This is the visible cover at the wall end of a brass lamp.

- It hides a 110 mm plaster hole and a fixing ring 124 mm across, and may be at most 150 mm across.
- A flat steel disc, 122 mm across, lies against the back of its face. That contact plane is 21 mm from the wall.
- The lamp arm's threaded spigot, 20 mm across, passes through its centre. A 27 mm flange clamps it from the front.
- Two M4 studs pass through, 44.5 mm left and right of centre, with 9 mm nuts in front.
- The steel disc carries the arm's load; the cover is only clamped.
- It must stop short of the wall.
- Dry rooms; bare metal that matches the brass lamp. 600 a year, with no press tools.

A shallow round dish in C260 brass suits spinning, which needs only a mandrel. The sheet is 1.5 mm thick and takes a satin polish without lacquer.

The outside is 133 mm across. That leaves 130 mm inside the skirt, 3 mm clear of the fixing ring on each side. The inside corner has a radius of 3 mm, so the flat behind the face is 124 mm across and the 122 mm disc seats without riding up the corner.

The dish is 22 mm deep over all, or 20.5 mm inside. With the face's back 21 mm from the wall, the skirt stops 0.5 mm short of it, and the nuts clamp against the disc instead of the plaster.

The centre hole is 20.3 mm, for the spigot. The two 4.5 mm stud holes are drilled after spinning, so that they stay round and in place.

The model, in FreeCAD:

```python
"""Canopy, face down: z = 0 is the back of its face, where the steel disc lies, and z runs toward the wall, at z = 21."""

import FreeCAD as App
import Part
from FreeCAD import Vector

M4_CLEAR = 4.5
CANOPY_D, CANOPY_H, CANOPY_T, CANOPY_R = 133, 22, 1.5, 3
STUD_SPACING = 89
SPIGOT_D = 20
SPIGOT_PLAY = 0.3


def rounded_disc(radius, z, fillet):
    disc = Part.makeCylinder(radius, CANOPY_H, Vector(0, 0, z))
    bottom = [e for e in disc.Edges if e.BoundBox.ZMax < z + 0.1]
    return disc.makeFillet(fillet, bottom)


outside = rounded_disc(CANOPY_D / 2, -CANOPY_T, CANOPY_R + CANOPY_T)
inside = rounded_disc(CANOPY_D / 2 - CANOPY_T, 0, CANOPY_R)

holes = [
    Part.makeCylinder(d / 2, CANOPY_H, Vector(x, 0, -CANOPY_T - 1))
    for x, d in (
        (0, SPIGOT_D + SPIGOT_PLAY),
        (-STUD_SPACING / 2, M4_CLEAR),
        (STUD_SPACING / 2, M4_CLEAR),
    )
]

result = outside.cut(inside)
for hole in holes:
    result = result.cut(hole)

Part.show(result)
```
